- Mounts a pressure gauge on the roof of a clear acrylic hood, gas-tight. 50 a year, one on each hood.
- Datum: the roof's upper face, on the axis of a 30 mm hole through its 12 mm thickness.
- Gauge: M14 x 1.5 stem, 12 mm long, sealed with tape and tightened to 5 N m by a 19 mm hexagon. The gauge rests with this hexagon on the boss.
- Gas must reach the stem from below.
- The nearest fitting on the roof is 100 mm away.
- Hood pressure up to 2.7 mbar; argon, room temperature.

A taped thread spreads what it is screwed into, and acrylic cracks under lasting tension. The boss therefore stands 15 mm above the roof, so the stem's 12 mm of thread ends 3 mm above the sheet and the roof is not wedged open.

The same acrylic as the hood lets it be cemented in. A 29.9 mm spigot fills the 30 mm hole through the full 12 mm, and a 36 mm shoulder rests on the roof and sets the height. Tightening to 5 N m shears the cement on the spigot with 5000 / (2π x 15² x 12) = 0.3 MPa.

The M14 x 1.5 thread runs right through, which gives the gas its way and lets the tap run out. About 8 mm of wall remain around it in the spigot.

It is round throughout, so it is turned and tapped from cast rod, then polished.

The part in build123d (millimetres):

```python
"""Gauge boss."""

from build123d import *

GAUGE_THREAD = (14, 1.5)
WALL = 12
BOSS_H = 15
BOSS_SPIGOT = 30


def turned(profile, on=Location(), mode=Mode.ADD):
    """profile: (diameter, z) round the section."""
    with BuildSketch(Plane(on * Location(Plane.XZ))) as section:
        Polygon(*[(d / 2, z) for d, z in profile], align=None)
    revolve(section.sketch, on.z_axis, mode=mode)


BOSS_OUTSIDE = [(BOSS_SPIGOT - 1.1, -WALL), (BOSS_SPIGOT - 0.1, 0.5 - WALL), (BOSS_SPIGOT - 0.1, 0), (46, 0), (46, BOSS_H - 1), (44, BOSS_H)]
GAUGE_BOSS_OUTSIDE = [*BOSS_OUTSIDE[:3], (36, 0), (36, BOSS_H - 1), (34, BOSS_H)]
outside = GAUGE_BOSS_OUTSIDE
thread = GAUGE_THREAD

with BuildPart() as p:
    turned(outside + [(thread[0], outside[-1][1]), (thread[0], outside[0][1])])

result = p.part
```
